Each fin motor of an underwater robot needs a dry housing for 20 m depth (0.2 MPa) that also passes its 12 N m peak to the frame; 20 a year. The gear motor is 32 mm across and 132 mm long, with a 19 mm centring boss and four M3 threads on a 26 mm circle; in front comes a bearing head with a 38 mm bore and a 42 mm outside, and behind a cap with a 33.9 mm spigot, 9 mm long with an O-ring, both with 55 mm flanges and four 3.4 mm holes on a 48 mm circle. Two split saddles, 12 mm thick with 40 mm bores, grip the part 30 and 98 mm behind the head's flange, and the first carries a 4 mm dowel, 24 mm off the axis, to fix its place and angle; a twin turned end for end lies 50 mm beside it, and a 5 mm leak probe must sit lowest in the front wall, whichever way up the part is mounted.

Seals, motor and saddles share one axis, so this is a turned part in anodised 6061-T6, with a 40 mm outside and a 34 mm bore. The 3 mm wall sees only 0.2 × 20/3 = 1.3 MPa.

The length between the flanges' outer faces is 146 mm: the motor's face sits 2 mm in, its body takes 132 mm, and 3 mm stays free before the cap's spigot. The motor is screwed to a 10 mm front wall from outside, through countersunk holes. That wall ends in a spigot with an O-ring groove, which centres the bearing head.

Two 4 mm collars flank the first saddle with 0.1 mm of play. Notches in them sit on the dowel: 12 N m is 500 N there, or 16 MPa over both collars. Flanges and collars are 55 mm across. The front flange and the collars clear the twin's 40 mm outside by 2.5 mm; the rear flange lies beside the twin's bearing head and clears it by 50 − 27.5 − 21 = 1.5 mm.

The notches and the 5.1 mm probe holes come in opposite pairs, so one part fits either way up.

The part in CadQuery (millimetres):

```python
"""Motor tube."""

import cadquery as cq

FRONT_X = 318
TUBE_D, TUBE_BORE, TUBE_L = 40, 34, 146
FLANGE_D, FLANGE_PCD, SPIGOT_D, SPIGOT_L = 55, 48, 38, 8
COLLAR_T, COLLAR_PLAY, CLOCK_D, CLOCK_R = 4, 0.1, 4, 24  # two collars on each tube flank a saddle, and their notches sit on a dowel in it: its size, and its place from the axis
WET_PROBE, WET_PROBE_R = (5, 8), 14.2  # the leak probe behind the shaft seal, in the tube's front wall
MOTOR_Z = -2
MOTOR_PCD = 26
MOTOR_BOSS = 19
PILOT_PLAY = 0.03  # of the gearhead in the tube, and of the tube in the bearing head
SEAL = (20, 35, 7)
SEAL_Z = 65
HEAD_L = SEAL_Z + SEAL[2]
HUB_W = 18
HUB_Z = HEAD_L + 1 + HUB_W / 2
SADDLE_X = (430, 498)
SADDLE_T = 12
CLEAR = {3: 3.4, 4: 4.5, 5: 5.5, 6: 6.6}


def section(*corners):
    """Half the section of a round piece, from (diameter, z) corners."""
    return cq.Workplane("XZ").polyline([(d / 2, z) for d, z in corners]).close()


def groove(d, root, z, width=2.8):
    """The corners of a groove in a diameter d, from z on."""
    return (d, z), (root, z), (root, z + width), (d, z + width)


def level(z):
    return cq.Workplane("XY", origin=(0, 0, z))


SADDLE_Z = FRONT_X + HUB_Z - SADDLE_X[0]  # the middle of the saddle that locates a tube, from its front flange; the same on the rear tube
COLLARS = [SADDLE_Z + s * (SADDLE_T + COLLAR_T + COLLAR_PLAY) / 2 - COLLAR_T / 2 for s in (-1, 1)]
NOTCH_W, NOTCH_R = CLOCK_D + 0.05, CLOCK_R - CLOCK_D / 2 - 0.5


def make_motor_tube():
    """Either way up, a notch in each collar clocks it to 0.1 degree, and one of two holes in the front wall holds the seal's leak probe at the bottom; the other vents the bearing head."""
    spigot, pilot = SPIGOT_D - PILOT_PLAY, MOTOR_BOSS + PILOT_PLAY
    collars = [corner for z in COLLARS for corner in groove(TUBE_D, FLANGE_D, z, COLLAR_T)]
    tube = section(
        (TUBE_BORE + 1.2, -TUBE_L), (FLANGE_D, -TUBE_L), (FLANGE_D, 6 - TUBE_L), (TUBE_D, 6 - TUBE_L),
        *collars,
        (TUBE_D, -6), (FLANGE_D, -6), (FLANGE_D, 0), (spigot, 0),
        *groove(spigot, SPIGOT_D - 3, 2.6),
        (spigot, SPIGOT_L - 0.6), (spigot - 1.2, SPIGOT_L), (pilot, SPIGOT_L),
        (pilot, MOTOR_Z), (TUBE_BORE, MOTOR_Z), (TUBE_BORE, 1.5 - TUBE_L),
    ).revolve(360, (0, 0, 0), (0, 1, 0))

    # clocking notches in the collars
    notches = (
        level(COLLARS[0])
        .polarArray(NOTCH_R + 5, 90, 360, 2)
        .rect(10, NOTCH_W)
        .extrude(COLLARS[1] + COLLAR_T - COLLARS[0])
    )
    tube = tube.cut(notches)

    # leak probe and vent, then the motor's screws, through the front wall
    tube = (
        tube.copyWorkplane(level(SPIGOT_L))
        .polarArray(WET_PROBE_R, 90, 360, 2)
        .hole(WET_PROBE[0] + 0.1)
        .copyWorkplane(level(SPIGOT_L))
        .polarArray(MOTOR_PCD / 2, 45, 360, 4)
        .cskHole(CLEAR[3], 6.72, 90)
    )

    # M3 threads in the front and rear flanges
    for z in (-6, -TUBE_L):
        tube = tube.cut(level(z).polarArray(FLANGE_PCD / 2, 45, 360, 4).circle(3 / 2).extrude(6))
    return tube


result = make_motor_tube()
```
